- The moving half of a free hinge on the inner side of a leg brace's knee. It keeps the lower shell on the knee axis; another joint carries the knee's moment.
- Datum: hinge axis, y up along the lower leg.
- A fork straddles it: slot 5.1 wide, fork 24 wide, slot's roof 19.5 above the axis. A 0.5 washer goes on each side.
- A plain bush of 10.03 outside diameter is pressed into it on the axis.
- From straight down, it swings 1.5 to 121.5° relative to the fork.
- The plastic lower shell starts 42 below the axis. It offers a pocket 20.4 wide and 4.4 thick, down to 72.1, for bonding.
- Sweat and rain; weight counts.
- Yearly need: 400.

A flat strip does this job, so I cut it from 4 mm titanium sheet, which is light and doesn't mind sweat. Between two 0.5 mm washers, 4 mm leaves 0.1 mm of side play in the 5.1 mm slot.

The strip is 20 mm wide with a full round end about the axis. Width is limited at full bend: the corner of the fork's roof comes within 10.4 mm of the strip's centre line, so the 10 mm half width clears it by about 0.4 mm. The 10 mm hole has a 0.3 mm lead-in on one side for pressing in the bush.

Below the axis it runs 72 mm, so 30 mm lies in the shell's pocket with 0.2 mm for glue on each face. That gives 2 × 20 × 30 = 1200 mm² of bond. The lower corners are rounded to 5 mm.

The model, in build123d:

```python
"""Follower tongue."""

from math import acos, sin, tan
from build123d import *

PLATE = 4
BAR_WIDE = 20
TONGUE_END = -72
BUSH_D = 10


def outline(corners):
    """A face through corners (x, y) or (x, y, radius)."""
    points, ends = [Vector(*c[:2]) for c in corners], []
    for k, (corner, p) in enumerate(zip(corners, points)):
        a, b = (points[k - 1] - p).normalized(), (points[(k + 1) % len(points)] - p).normalized()
        r, half = corner[2] if len(corner) > 2 else 0, acos(a.dot(b)) / 2
        ends.append((p + a * (r / tan(half)), p + (a + b).normalized() * (r / sin(half) - r), p + b * (r / tan(half))) if r else (p,))
    edges = []
    for arc, after in zip(ends, ends[1:] + ends[:1]):
        if len(arc) > 1:
            edges.append(Edge.make_three_point_arc(*arc))
        if (arc[-1] - after[0]).length > 1e-6:
            edges.append(Edge.make_line(arc[-1], after[0]))
    return Face(Wire(edges))


def turned(profile):
    """A solid of revolution about Z through corners (diameter, z)."""
    return Solid.revolve(Face(Wire.make_polygon([(d / 2, 0, z) for d, z in profile])), 360, Axis.Z)


def both_sides(corners):
    return [*corners, *((-x, *rest) for x, *rest in corners[::-1])]


def boss(face, z0, z1, at=Location()):
    extrude(at * Pos(0, 0, z0) * face, z1 - z0, Plane(at).z_dir)


def holes(d, mouth, floor, places, lead=0, at=Location()):
    """Flat-ended holes from the mouth's height to the floor's, with a lead-in chamfer."""
    out = 1 if mouth > floor else -1
    top = [(d, mouth - out * lead), (d + 2 * lead, mouth)] if lead else [(d, mouth)]
    tool = turned([(0, floor), (d, floor), *top, (0, mouth)])
    add([at * Pos(*place) * tool for place in places], mode=Mode.SUBTRACT)


half = BAR_WIDE / 2
with BuildPart() as tongue:
    boss(outline(both_sides([(half, TONGUE_END, 5), (half, half, half)])), -PLATE / 2, PLATE / 2)
    holes(BUSH_D, PLATE / 2, -PLATE / 2, [(0, 0)], 0.3)

result = tongue.part
```
